- Sits on a ball screw's journal between a bearing and its lock nut, and gives a shaft seal a surface to run on.
- Datum: the bearing's rear face; distances run toward the nut; mm.
- Journal: 35 diameter, threaded M35 x 1.5 from 11 to 30. Lock nut: 12 long.
- Seal: for a 45 shaft, from 4 to 12, already in its housing when this part is pushed through it from the nut's side.
- The housing's wall ends at 12, and the lock nut must stay outside it.
- Turns at up to 2000 rpm, in grease on one side and possibly coolant on the other.
- Axial push: 17.6 kN at a motor stall, besides the nut's clamping.
- 48 a year.

Length is the first choice. Under 12 the seal's lip would run off the end, and over 18 the nut would lose thread. At 15 the nut stands 3 outside the wall and still has its full 12 of thread.

The lip slides at π x 0.045 x 2000 / 60 = 4.7 m/s, which would wear a groove in soft steel. C45 is turned, hardened, then ground on the outside to 45 and on both faces, so that the nut clamps the bearing squarely.

The bore is 35.1, an easy push over the journal. The leading end has to open the seal's lip. A 0.5 chamfer would leave a blunt end of 44, while the free lip of a seal for 45 can be over 1 smaller than the shaft, so the edge could catch the lip and cut it. This end therefore tapers from 45 at 3.5 down to 41.5 at the bearing, about 27° to the axis. The taper's edges are rounded to 0.3 and polished after grinding, which would leave them sharp; the seal keeps its full 45 from 4 to 12.

The tapered end is the smallest section, 361 mm² within its rounded edge, and carries 17.6 kN at 49 MPa. C45 yields at 300 MPa or more, which leaves over 90 kN for the nut's clamping.

The part in CadQuery (millimetres):

```python
"""Spacer XY. The origin is at the lock nut's end; z runs toward the bearing, whose rear face is at z = 15."""

import cadquery as cq

journal = 35
seal = (45, 62, 8)  # DIN 3760: shaft, outside, width
SPACER_L = 15
SPACER_PLAY = 0.1
LEAD_IN = (41.5, 3.5)  # taper that opens the seal's lip: diameter at the bearing, length
EDGE = 0.3  # radius on both edges of the taper, polished after grinding

# hardened and ground for the seal's lip
spacer = (
    cq.Workplane("XZ")
    .polyline([(0, 0), (seal[0] / 2, 0), (seal[0] / 2, SPACER_L - LEAD_IN[1]), (LEAD_IN[0] / 2, SPACER_L), (0, SPACER_L)])
    .close()
    .revolve(360, (0, 0, 0), (0, 1, 0))
    .faces("%CONE")
    .edges("%CIRCLE")
    .fillet(EDGE)
    .faces(">Z")
    .workplane()
    .hole(journal + SPACER_PLAY)
)

result = spacer
```
